The spray boom of our drone is a stainless tube, 20 mm outside with a 0.8 mm wall. Along its underside are eight 7 mm holes, and at each one a nozzle body must screw on, stand square and seal. Design the piece between tube and nozzle.

The nozzle body has an M6 male thread 6 mm long and a hexagon 11 mm across flats that seats on your piece. It passes 0.8 L/min. Pressure is 4 bar in use and 6 bar at most. The nozzles hang close to the ground, so keep the piece short. Nozzles are unscrewed for cleaning, and crop chemicals run through all day. The yearly need is 800.

A 0.8 mm wall can't hold an M6 thread, so the metal for it has to be added. I turn a boss from 304 stainless, which welds to the tube and stands the chemicals.

A 6.9 mm spigot drops into the 7 mm hole and locates the boss for welding. Above it a short cone widens to the 11 mm body, which lets the torch reach the joint all round. The body matches the nozzle's hexagon and stands only 7 mm high, just enough for the 6 mm thread.

The spigot sets the boss's place but doesn't keep it square. The flat shoulder touches the round tube only along its crown, and the spigot's 0.1 mm of play lets the boss lean about 5° across the tube. So a jig holds it upright until it is welded.

The 5 mm bore is also the tapping size for M6. The thread is cut after welding, because heat would distort a finished one. Around it 2.5 mm of wall remains, and about 1 mm at the cone's foot, still far more than 6 bar needs. The thread is parallel and doesn't seal by itself, so it gets PTFE sealant, fresh each time a nozzle body is screwed in.

The spigot stands about 1.7 mm into the tube's bore and holds back a little liquid. I accept that for sure location.

The part in build123d (millimetres):

```python
"""Nozzle boss, drawn upside down: z = 0 lies on the tube's underside, and z points down to the nozzle."""

from build123d import *

NOZZLE_HOLE = 7
NOZZLE_BOSS_D = 11
NOZZLE_BOSS_H = 7
NOZZLE_BORE = 5
NOZZLE_THREAD = (6, 7)
LOW = (Align.CENTER, Align.CENTER, Align.MIN)
Z = Vector(0, 0, 1)
CUT = Mode.SUBTRACT


def rod(at, along, d, length, mode=Mode.ADD):
    with Locations(Plane(origin=at, z_dir=along)):
        Cylinder(d / 2, length, align=LOW, mode=mode)


def outline(points, plane=Plane.XY, corner=0):
    with BuildSketch(plane) as sketch:
        with BuildLine():
            Polyline(*points, close=True)
        make_face()
        if corner:
            fillet(sketch.vertices(), corner)
    return sketch.sketch


def boss_outside(d, height, hole):
    """A weld boss: its spigot stands in the tube's wall, below z = 0; the cone lets the torch in all round."""
    shoulder = hole / 2 + 0.6
    return [(hole / 2 - 0.35, -2.5), (hole / 2 - 0.05, -2.2), (hole / 2 - 0.05, 0), (shoulder, 0), (d / 2, d / 2 - shoulder), (d / 2, height - 0.5), (d / 2 - 0.5, height)]


NOZZLE_BOSS = boss_outside(NOZZLE_BOSS_D, NOZZLE_BOSS_H, NOZZLE_HOLE)


def boss(outside, bore, thread_d, depth):
    with BuildPart() as piece:
        (_, end), *_, (_, top) = outside
        revolve(outline([(bore / 2, end), *outside, (bore / 2, top)], Plane.XZ), Axis.Z)
        rod((0, 0, top), -Z, thread_d, depth, CUT)
    return piece.part


result = boss(NOZZLE_BOSS, NOZZLE_BORE, *NOZZLE_THREAD)
```
